We need two rear touch points on top of a small quadcopter's canopy, so that it can land flat on its back without resting on its antenna. Take x from the craft's centre, positive to the tail, and z from the floor, in mm.

The antenna cap reaches z 46.1 at x 38. A visor in front reaches z 49.1 and ends at x -4.3. Behind, a tail guard starts at x 6.0 and is 7.6 wide. The canopy's crown runs between them, at z 43.3 on the centre line at x -3 and 40.8 at x 4, falling about 4.5 towards y ±10. It has two round sockets, 3.3 across with floors at z 37.1, at x 2.7, y ±8.3. M1.4 screws come up through them from inside, with tips at z 41.

A 1 m drop brings 0.5 J. Make 20,000 a year.

A line from the visor's rear end to fin tips at z 48.5, x 13.8 passes z 47.7 above the antenna cap, so the cap stays more than 1 mm clear. That fixes the fins' height.

Two loose fins would each need more than one fixing to stop them turning. I join them by a strap 1.4 mm thick that follows the crown between visor and tail guard, so one screw per side is enough. The fins lean back and outward past the guard.

Under each root a 3 mm post drops into the canopy's socket. It takes side knocks, and it gives the screw 3.9 mm of plastic to bite. With the screws inside, the top stays smooth.

PP, injection moulded, lets the fins bend in a drop. The shape opens in a straight pull along z. The drop itself still has to be tested.

CAD program (CadQuery, mm):

```python
"""Fin saddle."""

import math
import cadquery as cq

DRAFT = 1
PILOT_D = 1.1
TIP_ROOM = 0.5  # under a screw in a blind hole
SCREW_LENGTHS = {"Motor screw": 3, "Visor screw": 4, "Canopy screw": 5, "Stack screw": 6}
SPINE = [(-28, 14), (-26.9, 22.5), (-25.2, 29), (-22.2, 36), (-17.3, 41.6), (-10.5, 43.5), (-3, 43.3), (4, 40.8), (10, 36.4), (16, 30.2), (21, 23.2), (25.3, 14)]
CREASE = [(-24.8, 14), (-24, 22.5), (-23, 28.5), (-21.3, 34), (-18, 38.3), (-11, 39.5), (-4, 38.7), (2.5, 37.1), (8, 34.4), (13.3, 29.8), (17.6, 23), (21.5, 14)]
CREASE_Y = 10
SHOULDER = (26, 0.6, 0.3)  # y of its far edge, and the crease's scale there in x and z
SADDLE_T = 1.4
SADDLE_PLAN = [(-4.1, 0, 3), (-1.4, 10.5, 0.4), (1.2, 10.5, 0.4), (3.6, 7, 1), (3, 0, 3)]
FIN_ROOT = [(-1.5, 10.8, 39.3), (-0.5, 11.5, 37.4), (5.6, 12.1, 40.1), (7.7, 11.8, 42.5), (4.3, 9.7, 44.5), (4.1, 8.6, 44.4), (2.4, 5.8, 41.4), (-1.4, 7, 41.5), (-1.2, 7, 38), (3.4, 6.5, 37), (7.4, 10.2, 41.5)]
FIN_BLADE = [(4.2, 9.2, 44.1), (13.8, 11.9, 48.5), (15.1, 13.1, 47.4), (15.9, 13.3, 46.1), (8.1, 11.9, 39), (5.2, 11.3, 40.2), (6.2, 11.3, 41.6)]
FIN_INSIDE = [(4.2, 8.3, 44.1), (13.8, 11, 48.5), (15.7, 12.1, 46.2), (7.9, 10.5, 39), (5.2, 8.45, 40.2)]
SADDLE_SCREW = (2.7, 8.3, 36)
TRIM_POST = (3, 1.1)  # diameter of the saddle's posts, and the floor of their sockets and the guard's in the canopy


def both_sides(half):
    """The corners of a plan that is symmetric about y = 0, from its +y half."""
    return half + [(x, -y, *rest) for x, y, *rest in half[-2:0:-1]]


def pin(x, y, d, z0, z1):
    return cq.Solid.makeCylinder(d / 2, z1 - z0, cq.Vector(x, y, z0))


def with_mirror(shape):
    return cq.Workplane("XY").newObject([shape, shape.mirror("XZ")])


def shifted(points, by):
    """An open curve's points, moved square to it: outward for a curve that runs clockwise."""
    out = []
    for k, (u, v) in enumerate(points):
        (u0, v0), (u1, v1) = points[max(k - 1, 0)], points[min(k + 1, len(points) - 1)]
        step = by / math.hypot(u1 - u0, v1 - v0)
        out.append((u - (v1 - v0) * step, v + (u1 - u0) * step))
    return out


def steps(points):
    """Parameters for splines through rows like this one, so that a loft's lines run from point to point."""
    run = [0]
    for a, b in zip(points, points[1:]):
        run.append(run[-1] + math.dist(a, b))
    return run


def crown(lift=0.0):
    """The arched top of the canopy with its two shoulders, lift outside its skin."""

    def section(points, y):
        arch = cq.Edge.makeSpline([cq.Vector(x, y, z) for x, z in points], parameters=steps(SPINE))
        return cq.Wire.assembleEdges([arch, cq.Edge.makeLine(arch.endPoint(), arch.startPoint())])

    far_y, sx, sz = SHOULDER
    y, base = CREASE_Y + 0.65 * lift, CREASE[0][1]
    crease = shifted(CREASE, 0.8 * lift)
    far = shifted([(x * sx, base + (z - base) * sz) for x, z in CREASE], 1.5 * lift)
    body = cq.Workplane(obj=cq.Solid.makeLoft([section(crease, -y), section(shifted(SPINE, lift), 0), section(crease, y)]))
    shoulders = [cq.Solid.makeLoft([section(crease, side * y), section(far, side * far_y)]) for side in (-1, 1)]
    return body.union(cq.Workplane("XY").newObject(shoulders))


def trim_post(screw, high):
    """The post over a screw that comes from inside the canopy."""
    x, y, z = screw
    d, floor = TRIM_POST
    return cq.Solid.makeCone(d / 2, d / 2 + high * math.tan(math.radians(DRAFT)), high, cq.Vector(x, y, z + floor))


def upright(corners, z0=15, z1=55):
    """A block on a plan with corners (x, y, radius)."""
    block = cq.Workplane("XY", origin=(0, 0, z0)).polyline([c[:2] for c in corners]).close().extrude(z1 - z0)
    for x, y, r in corners:
        block = block.edges(cq.selectors.NearestToPointSelector((x, y, (z0 + z1) / 2))).fillet(r)
    return block


def convex_solid(points):
    """The convex polyhedron around the points."""
    pts = [cq.Vector(*p) for p in points]
    count = len(pts)
    faces = {}
    for i in range(count):
        for j in range(i + 1, count):
            for k in range(j + 1, count):
                normal = (pts[j] - pts[i]).cross(pts[k] - pts[i]).normalized()
                heights = [(p - pts[i]).dot(normal) for p in pts]
                if max(heights) > 1e-6 and min(heights) < -1e-6:
                    continue  # points on both sides: not an outer face
                on = tuple(n for n, h in enumerate(heights) if abs(h) <= 1e-6)
                if on in faces:
                    continue
                rim = [pts[n] for n in on]
                middle = sum(rim, cq.Vector(0, 0, 0)) * (1 / len(rim))
                u = (rim[0] - middle).normalized()
                v = normal.cross(u)
                rim.sort(key=lambda p: math.atan2((p - middle).dot(v), (p - middle).dot(u)))
                faces[on] = cq.Face.makeFromWires(cq.Wire.makePolygon(rim, close=True))
    return cq.Solid.makeSolid(cq.Shell.makeShell(list(faces.values())))


def fins():
    """Root and blade of each fin."""
    root = convex_solid(FIN_ROOT)
    blade = convex_solid(FIN_BLADE + FIN_INSIDE)
    return with_mirror(root).add(with_mirror(blade))


def saddle_posts():
    return with_mirror(trim_post(SADDLE_SCREW, 2.4))


def saddle_blank():
    blank = upright(both_sides(SADDLE_PLAN), 32).intersect(crown(SADDLE_T))
    return blank.union(fins().add(saddle_posts()))


def saddle_room():
    """The canopy with its two sockets, and the screws' holes."""
    x, y, z = SADDLE_SCREW
    holes = with_mirror(pin(x, y, PILOT_D, z - 2, z + SCREW_LENGTHS["Canopy screw"] + TIP_ROOM))
    return crown().cut(saddle_posts()).union(holes)


result = saddle_blank().cut(saddle_room())
```
